The floor plate carries running gear, battery and electrics of a delivery robot, 106 kg laden; 200 are needed a year. From its middle, in mm with x rearward, it fits inside a 1.2 mm shell (radius 270, flats at y ±250 and x 259) whose M5 screws lie at radius 246, 20, 62, 118 and 160° either side of x. It takes castors at (±178, ±149), turned 40°, each on four M6 at 48×48 with up to 310 N; 140×42 wheels at (0, ±180) with 84 mm brakes inboard; arm brackets at (−110, ±123), each with four M4 at 20×16 and two 5 mm dowels 36 apart; 30 mm spring cups at (−58, ±123), pressing up with 344 N; a 210×150 battery, inserted from below at (15, 0); M6 posts at (−76, ±92), (112, ±92), (−180.5, ±36); and M4-screwed electrics on top. It also leaves room for the arms' 48×30 axle clamps, which rise into it at (0, ±123), and for the elbows of the motors' cords just inboard of them; for M20 cord glands at (−156, ±92); for a 30×28 fuse cover that reaches down at (168, −58); and for the shell's ultrasonic sensor, 66 wide and 22 deep behind the rear flat. Under it hang M4 bump stops at (42, ±123), a brake release at (214, 40) and a floor sensor at (−228, 0), the last two with a plug up through a 16 mm hole, and the battery's hatch on four M5 at 230×132.

Nearly everything in the base screws to this piece, so it is one flat plate whose hole pattern does the locating. Laser-cut S235 suits that, and 4 mm lets the M4 holes for the electrics be tapped directly, with 5.7 turns of thread. In 2 mm there would be fewer than three.

The castor holes are drilled to 8.7 mm for pressed-in M6 nuts, so the castors screw on from below. Each arm bracket is aligned by its dowels in 5.1 mm holes, while its screws have 4.5 mm holes and only clamp.

The outline stays 3 mm inside the shell's outer face, which leaves 1.8 mm to the sheet. Each wheel's well is 152 × 54 mm, 6 mm clear of the tyre all round at rest; 4 mm is left at the hub's cap, and in front of the tyre when the arm is fully up. Outboard, 40 mm of plate remains to tie front and rear together. The battery's opening has 0.5 mm of play on each side and so guides it on its way up.

The part in build123d (millimetres):

```python
"""Floor plate."""

import math
from build123d import *

PLAN_R = 270
HALF_WIDTH = 250
REAR_X = 259
CREASE_R = 3
CREASE_LEG = 7  # straight between a crease and a rolled arc
CLEAR = {3: 3.4, 4: 4.5, 5: 5.5, 6: 6.6, 8: 9}  # ISO 273 medium
SHELL_Z = 80
LIDAR_X = -230
LUG_R = 246
LUG_ANGLES = (20, 62, 118, 160)  # from the rear, on each side
FLOOR_T, FLOOR_INSET = 4, 3
FLOOR_TOP = SHELL_Z + FLOOR_T
TRACK = 360
CASTOR_R, CASTOR_ANGLE = 232, 40  # from the robot's middle, and from its long axis
CASTOR_HOLES = (48, 48)
PIVOT_X = -110
ARM_Y = 123
ARM_W = 30
BRACKET_SCREWS = (20, 16)
DOWEL_D = 5
DOWEL_PITCH = 36
DOWEL_PLAY = 0.1
SPRING_X = -58
CUP_D = 30
CUP_PLAY = 0.4
BUMP_X = 42
WHEEL_WELL, BRAKE_WELL, CLAMP_WELL, WELL_GAP = (152, 54), 94, 64, 3
BOX_Y = 156
BOX_SCREWS = 176
MOTOR_CABLE = (-156, 92)
GLAND_D = 20
HOOD_Y = ARM_Y - ARM_W / 2 - WELL_GAP  # the clamp's well ends here, and a notch goes on, into which the elbow rises
HOOD_ROOM = (22, 14, 4)
HOOD_LIP = 1.5
HOOD_PLAY = 0.3
HOOD_SCREWS = (40, 11)
RELEASE_AT = (214, 40)
RELEASE_SCREW = 11
RELEASE_HOLE = 16
RELEASE_R = 8
BOWDEN_LANE = 101
BOWDEN_CLIPS = (155, -55)
BATTERY_X, BATTERY, BATTERY_R = 15, (210, 150, 125), 5
BAY_GAP = 0.5  # round the battery, in the opening that it comes up through
HATCH_SCREWS = (230, 132)
STRAP_X = (-50, 80)
STRAP_SCREW_Y = 90
SCOUT_X = -228
SCOUT_SCREWS = 48
SCOUT_HOLE = 16
STAND_SCREWS = (30, 98)
POSTS = [(x, y) for x in (-76, 112) for y in (-92, 92)]
PILLARS = [(-180.5, y) for y in (-36, 36)]  # the front pair of posts
SWITCHGEAR_X = 168
DRIVER = dict(at=(-140, 0), z=FLOOR_TOP, case=(62, 120, 40), screws=(44, 132), plugs=dict(left=(18, -42), right=(18, 42), plus=(22, 22), minus=(22, 8), bus=(22, -18)))
CONTACTOR = dict(at=(SWITCHGEAR_X, 85), z=FLOOR_TOP, case=(36, 44, 48), screws=(48, 0), plugs=dict(feed=(9, -10), load=(-9, 17), coil=(9, 14)))
BUSBAR = dict(at=(SWITCHGEAR_X, 27), z=FLOOR_TOP, case=(36, 60, 26), screws=(48, 0), plugs=dict(feed=(9, -17), twelve=(9, -6), five=(9, 6), contactor=(9, 17), battery=(-9, -20), coil=(-9, -6), charge=(-9, 7), driver=(-9, 21)))
MAIN_RELAY = dict(at=(SWITCHGEAR_X, -24), z=FLOOR_TOP, case=(36, 30, 34), screws=(48, 0), plugs=dict(feed=(-9, 8), load=(9, 8), coil=(9, -8)))
FUSE = dict(at=(SWITCHGEAR_X, -58), z=FLOOR_TOP, case=(36, 34, 22), screws=(48, 0), plugs=dict(battery=(-9, -6), load=(-9, 6), button=(9, -11), charge=(9, 11)))
FUSE_COVER = (30, 28, 14)  # it reaches down through the floor plate
DIODES = dict(at=(SWITCHGEAR_X, -92), z=FLOOR_TOP, case=(36, 30, 22), screws=(48, 0), plugs=dict(socket=(9, 8), dock=(9, -8), out=(-9, 8), sense=(-9, -8)))
SONAR_CASE = (66, 34, 14)
CLINCH_HOLE = {3: 4.2, 4: 5.4, 5: 6.4, 6: 8.7}
SIDES = (-1, 1)


def sin(degrees):
    return math.sin(math.radians(degrees))


def cos(degrees):
    return math.cos(math.radians(degrees))


def grid(pitch, at=(0, 0)):
    """The four corners of a rectangular hole pattern."""
    return [(at[0] + i * pitch[0] / 2, at[1] + j * pitch[1] / 2) for i in SIDES for j in SIDES]


def belt(bends, inset=0.0, closed=True):
    """Straights and arcs round the bends (x, y, r); r > 0 turns left, r = 0 is a free end. inset moves the line to its left."""
    runs = []
    for (x0, y0, r0), (x1, y1, r1) in zip(bends, bends[1:] + bends[:closed]):
        heading = math.atan2(y1 - y0, x1 - x0) + math.asin((r0 - r1) / math.hypot(x1 - x0, y1 - y0))
        right = Vector(math.sin(heading), -math.cos(heading))
        runs.append((Vector(x0, y0) + right * (r0 - inset), Vector(x1, y1) + right * (r1 - inset)))
    edges = [Edge.make_line(*run) for run in runs]
    return edges + [Edge.make_tangent_arc(a[1], a[1] - a[0], b[0]) for a, b in zip(runs, runs[1:] + runs[:closed])]


def plate(bends, inset=0.0):
    """The face inside a closed line of bends."""
    return Face(Wire(belt(bends, inset)))


def base_plan(inset=0.0):
    """The bends of the base's outline."""
    r, y, x = PLAN_R - inset, HALF_WIDTH - inset - CREASE_R, REAR_X - inset - CREASE_R
    reach = math.hypot(r - CREASE_R, CREASE_LEG)
    side, rear = math.sqrt(reach**2 - y**2), math.sqrt(reach**2 - x**2)
    half = [(x, rear, CREASE_R), (0, 0, r), (side, y, CREASE_R), (-side, y, CREASE_R)]
    return half + [(0, 0, r)] + [(a, -b, q) for a, b, q in reversed(half)]


LUG_TURNS = [s * a for a in LUG_ANGLES for s in SIDES]


def ears(unit):
    """Where a bought unit's screws stand, about its middle."""
    return sorted(set(grid(unit["screws"])))


def ear_screws(*units):
    """The same in the robot's plan."""
    return [(unit["at"][0] + x, unit["at"][1] + y) for unit in units for x, y in ears(unit)]


FLOOR_UNITS = (DRIVER, CONTACTOR, BUSBAR, MAIN_RELAY, FUSE, DIODES)
CASTOR_TURNS = (180 + CASTOR_ANGLE, 180 - CASTOR_ANGLE, -CASTOR_ANGLE, CASTOR_ANGLE)  # front left, front right, rear left, rear right
CASTOR_SCREWS = [(x * cos(a) - y * sin(a), x * sin(a) + y * cos(a)) for a in CASTOR_TURNS for x, y in grid(CASTOR_HOLES, (CASTOR_R, 0))]
SHELL_SCREWS = [(LUG_R * cos(a), LUG_R * sin(a)) for a in LUG_TURNS]
PIVOT_SCREWS = [spot for s in SIDES for spot in grid(BRACKET_SCREWS, (PIVOT_X, s * ARM_Y))]
DOWELS = [(PIVOT_X + i * DOWEL_PITCH / 2, s * ARM_Y) for s in SIDES for i in SIDES]
RODS, BUMPS = ([(x, s * ARM_Y) for s in SIDES] for x in (SPRING_X, BUMP_X))
BOX_FEET = grid((BOX_SCREWS, 2 * BOX_Y))
STRAP_SCREWS = [(x, s * STRAP_SCREW_Y) for x in STRAP_X for s in SIDES]
HATCH_NUTS = grid(HATCH_SCREWS, (BATTERY_X, 0))
SCOUT_EARS = [(SCOUT_X, s * SCOUT_SCREWS / 2) for s in SIDES]
STAND_FEET = grid(STAND_SCREWS, (LIDAR_X, 0))
GLANDS = [(MOTOR_CABLE[0], s * MOTOR_CABLE[1]) for s in SIDES]
HOOD_EARS = grid((HOOD_SCREWS[0], 2 * (HOOD_Y - HOOD_SCREWS[1])))
RELEASE_EARS = [(s * RELEASE_SCREW, -s * RELEASE_SCREW) for s in SIDES]
RELEASE_SCREWS = [(RELEASE_AT[0] + x, RELEASE_AT[1] + y) for x, y in RELEASE_EARS]
P_CLIP_REACH = 10  # from the cable to the screw
P_CLIPS = [(BOWDEN_CLIPS[0], s * BOWDEN_LANE, s * 90) for s in SIDES] + [(RELEASE_AT[0] - RELEASE_R, BOWDEN_CLIPS[1], 0)]  # the cable's place, and the way to the screw
P_CLIP_SCREWS = [(x + P_CLIP_REACH * cos(a), y + P_CLIP_REACH * sin(a)) for x, y, a in P_CLIPS]
FLOOR_M4 = ear_screws(*FLOOR_UNITS) + STRAP_SCREWS + STAND_FEET + BOX_FEET + BUMPS + SCOUT_EARS + HOOD_EARS + P_CLIP_SCREWS


def hood_plan(outside):
    """The room for a motor's cord from above, and a margin round it; as much again lies over the well."""
    with BuildSketch(mode=Mode.PRIVATE) as plan:
        RectangleRounded(HOOD_ROOM[0] + 2 * outside, 2 * (HOOD_ROOM[1] + outside), 4 + outside)
    return plan.sketch


holes = (
    (CASTOR_SCREWS, CLINCH_HOLE[6]), (HATCH_NUTS, CLINCH_HOLE[5]), (FLOOR_M4, 4), (PIVOT_SCREWS + RELEASE_SCREWS, CLEAR[4]), (DOWELS, DOWEL_D + DOWEL_PLAY),
    (SHELL_SCREWS, CLEAR[5] + 1), (POSTS + PILLARS, CLEAR[6]), (GLANDS, GLAND_D + 0.4), ([(SCOUT_X, 0)], SCOUT_HOLE), ([RELEASE_AT], RELEASE_HOLE), (RODS, CUP_D + CUP_PLAY),
)
with BuildPart() as floor:
    with BuildSketch():
        add(plate(base_plan(FLOOR_INSET)))
        for side in SIDES:  # wells for wheel, brake and clamp, and the notch for the motor's cord
            with Locations((0, side * TRACK / 2)):
                RectangleRounded(*WHEEL_WELL, 8, mode=Mode.SUBTRACT)
            for length, inner in ((BRAKE_WELL, ARM_Y + ARM_W / 2 + 1 - WELL_GAP), (CLAMP_WELL, HOOD_Y)):
                with Locations((0, side * (inner + TRACK / 2) / 2)):
                    RectangleRounded(length, TRACK / 2 - inner, 6, mode=Mode.SUBTRACT)
            with Locations((0, side * HOOD_Y)):
                add(hood_plan(HOOD_LIP + HOOD_PLAY), mode=Mode.SUBTRACT)
        with Locations((BATTERY_X, 0)):
            RectangleRounded(BATTERY[0] + 2 * BAY_GAP, BATTERY[1] + 2 * BAY_GAP, BATTERY_R + BAY_GAP, mode=Mode.SUBTRACT)
        with Locations(FUSE["at"]):
            RectangleRounded(FUSE_COVER[0] + 1, FUSE_COVER[1] + 1, 3, mode=Mode.SUBTRACT)
        with Locations((REAR_X, 0)):  # room for the ultrasonic sensor
            RectangleRounded(4 * SONAR_CASE[2], SONAR_CASE[0] + 14, 6, mode=Mode.SUBTRACT)
        for spots, d in holes:
            with Locations(*spots):
                Circle(d / 2, mode=Mode.SUBTRACT)
    extrude(amount=FLOOR_T)

result = floor.part
```
